Two of these brackets, one at each end, hold the upright front of an oven's control housing square on the deck while the user turns a valve in it with up to 2 N m, and also support the housing's cover. In mm behind the front's back face, above the deck, and out from the centreline, each meets that face, whose edges are folded back by 14.5 at top and bottom; threads under the deck at 26 and 55, 218 out; the cover's underside 146.5 up, holed at 40.5, 218 out; and, on the left only, an earth wire at 34.5, 92.5 up. It must stay between a gauge hole that reaches 206.5 out and the cover's side at 239 out, and clear the side's lower edge, which is turned in to 230 out and passes the bracket as the cover is lowered on; in dry indoor air; 800 a year.

The loads are small: 2 N m, shared by brackets about 456 mm apart, is 2 / 0.456 = 4.4 N up on one and down on the other. What counts is squareness, and one shape for both ends. I laser-cut it from 1.5 mm DC01 and fold it; it is welded to the front and powder coated with it.

An upright web, 64 mm long, has a 20 mm flange on three sides: one welded to the front, one on the deck, one under the cover. With the web 228 mm out, the flanges end at 208, just short of the gauge's hole, and the cover's lower edge passes the web by 2 mm. The web's forward part is 130.5 mm high, 8 mm less at each end than the rest, so that it reaches past the front's folded edges.

Top and bottom flanges are alike. Each has two clearance holes for the deck's screws and one hole for a pressed-in nut for the cover's screw. Turned upside down, the right bracket is therefore the left one. Both have the hole for the earth stud, though only the left one uses it. The stud is pressed in before the coating, and its thread and the seat round it must be masked, as powder would insulate the earth wire from the front.

The part in build123d (millimetres):

```python
"""Fascia gusset, as the right one stands: x points forward, y up, and z in toward the centreline.
The origin is on the web's outer face, 32 behind the front's back face, 73.25 above the deck and 228 out."""

from build123d import *

HEIGHT = 600
SKIN = 1
SHEET = 1.5
REAR, FRONT = SKIN, 386  # x of the cover's back and of the front's outer face
SEAM = 451
DECK_Z = SEAM + SHEET
FASCIA_D = 16
FASCIA_X = FRONT - SHEET  # back of the fascia's face
GUSSET_L, GUSSET_LIP, GUSSET_Y = 64, 20, 228
BACK_SCREW_Y = 230
DECK_SCREW_Y = 218
GUSSET_SCREWS = (9, 38)
EARTH_XY = [(75, -95), (100, -30), (350, -153), (350, -192), (50, -210)]  # for cord, chamber, supply, fascia and cover
CASING_EARTH_X, FASCIA_EARTH, COVER_EARTH_Z = 306, (350, 545), 555
CLEAR = {3: 3.4, 4: 4.5, 5: 5.5, 6: 6.6, 8: 9}  # clearance holes
CLINCH = {3: (4.2, 6.3, 1.5), 4: (5.4, 7.9, 2), 5: (6.4, 8.7, 2), 6: (8.7, 11, 4)}  # clinch nuts: hole, body, height
ON = (Align.CENTER, Align.CENTER, Align.MIN)
FORE, AFT, LEFT, RIGHT, UP, DOWN = (1, 0, 0), (-1, 0, 0), (0, -1, 0), (0, 1, 0), (0, 0, 1), (0, 0, -1)


def facing(way, x, y, z):
    """A frame at x, y, z whose z axis points that way; on an upright face its y axis points up."""
    across = {FORE: RIGHT, AFT: LEFT, LEFT: FORE, RIGHT: AFT, UP: FORE, DOWN: FORE}[way]
    return Plane((x, y, z), x_dir=across, z_dir=way).location


BOTH = (-1, 1)
GUSSET_AT = [facing(RIGHT, FASCIA_X - GUSSET_L / 2, -GUSSET_Y, (DECK_Z + HEIGHT - SKIN) / 2) * Rot(0, 0, 180),
             facing(LEFT, FASCIA_X - GUSSET_L / 2, GUSSET_Y, (DECK_Z + HEIGHT - SKIN) / 2)]
EARTH_ON = {"Deck-1": [Pos(*xy, SEAM) for xy in EARTH_XY], "Front panel-1": [Pos(CASING_EARTH_X, DECK_SCREW_Y, SEAM - SHEET)],
            "Fascia gusset-1": [facing(RIGHT, FASCIA_EARTH[0], -GUSSET_Y, FASCIA_EARTH[1])], "Control cover-1": [facing(FORE, REAR, -BACK_SCREW_Y, COVER_EARTH_Z)]}
GUSSET_SEATS = [facing(UP, FASCIA_X - GUSSET_L + x, s * DECK_SCREW_Y, DECK_Z + SHEET) for s in BOTH for x in GUSSET_SCREWS]
COVER_TOP_SEATS = [facing(UP, FASCIA_X - GUSSET_L + sum(GUSSET_SCREWS) / 2, s * DECK_SCREW_Y, HEIGHT) for s in BOTH]


def own(frame, places):
    """Places in the product, as the piece that stands at frame has them."""
    return [frame.inverse() * place for place in places]


def patch(x0, x1, y0, y1, r=0):
    """A rectangle between limits."""
    with BuildSketch() as face:
        with Locations(((x0 + x1) / 2, (y0 + y1) / 2)):
            Rectangle(x1 - x0, y1 - y0)
        if r:
            fillet(face.vertices(), r)
    return face.sketch


def nearest(sketch, *points):
    """The corners of a sketch that lie at these points."""
    return [sketch.vertices().sort_by_distance((x, y, 0))[0] for x, y in points]


def folded(points, t, r=0):
    """The section of a sheet with square bends: the points follow one face, and the metal lies to their left."""
    r = r or t
    path = [Vector(p) for p in points]
    lefts = [Vector(UP).cross((b - a).normalized()) for a, b in zip(path, path[1:])]
    other = [p + n * t for p, n in zip(path, [lefts[0], *(a + b for a, b in zip(lefts, lefts[1:])), lefts[-1]])]
    with BuildSketch() as section:
        Polygon(*[(p.X, p.Y) for p in path + other[::-1]], align=None)
        for k in range(1, len(path) - 1):
            outer, inner = (path[k], other[k]) if lefts[k - 1].cross(lefts[k]).Z > 0 else (other[k], path[k])
            fillet(nearest(section, (inner.X, inner.Y)), r)
            fillet(nearest(section, (outer.X, outer.Y)), r + t)
    return section.sketch


def flange(span, high, t, wide=0, lip=0):
    """A flange folded up along the y axis, its outer face on x = 0; above the bend it may be wider, or turn in as a lip."""
    with BuildPart() as fold:
        with BuildSketch(Plane.XZ):
            add(folded([(-3 * t, 0), (0, 0), (0, high)] + ([(-lip, high)] if lip else []), t))
        extrude(amount=span / 2, both=True)
        if wide:
            with Locations((-t / 2, 0, 2 * t)):
                Box(t, wide, high - 2 * t, align=ON)
    return fold.part


def tray(length, width, t, highs, spans=(0, 0, 0, 0), wides=(0, 0, 0, 0), lips=(0, 0, 0, 0)):
    """A sheet on z = 0 with flanges folded up at +x, +y, -x and -y, and a relief at each corner; sizes are outside."""
    x1, y1, x0, y0 = (s * (size / 2 - 2 * t * bool(high)) for s, size, high in zip((1, 1, -1, -1), (length, width) * 2, highs))
    middles = [(length / 2, (y0 + y1) / 2), ((x0 + x1) / 2, width / 2), (-length / 2, (y0 + y1) / 2), ((x0 + x1) / 2, -width / 2)]
    with BuildPart() as sheet:
        extrude(patch(x0, x1, y0, y1), amount=t)  # the brake leaves the corners open
        for k, full in enumerate((y1 - y0, x1 - x0) * 2):
            if highs[k]:
                with Locations(Pos(*middles[k]) * Rot(0, 0, 90 * k)):
                    add(flange(spans[k] or full, highs[k], t, wides[k], lips[k]))
    return sheet.part


high, nose = HEIGHT - SKIN - DECK_Z, FASCIA_D + 1
with BuildPart() as gusset:
    with Locations((-nose / 2, 0)):
        add(tray(GUSSET_L - nose, high, SHEET, (0, GUSSET_LIP, 0, GUSSET_LIP)))
    extrude(patch(0, GUSSET_L / 2 - 2 * SHEET, 8 - high / 2, high / 2 - 8), amount=SHEET)  # reaches into the fascia
    with Locations((GUSSET_L / 2, 0)):
        add(flange(high - 16, GUSSET_LIP, SHEET))
    with Locations(own(GUSSET_AT[1], GUSSET_SEATS[2:]) + own(GUSSET_AT[0], GUSSET_SEATS[:2])):
        Cylinder(CLEAR[4] / 2, 8, mode=Mode.SUBTRACT)
    with Locations(own(GUSSET_AT[1], COVER_TOP_SEATS[1:]) + own(GUSSET_AT[0], COVER_TOP_SEATS[:1])):
        Cylinder(CLINCH[4][0] / 2, 8, mode=Mode.SUBTRACT)
    with Locations(own(GUSSET_AT[0], EARTH_ON["Fascia gusset-1"])):
        Hole(4 / 2)

result = gusset.part
```
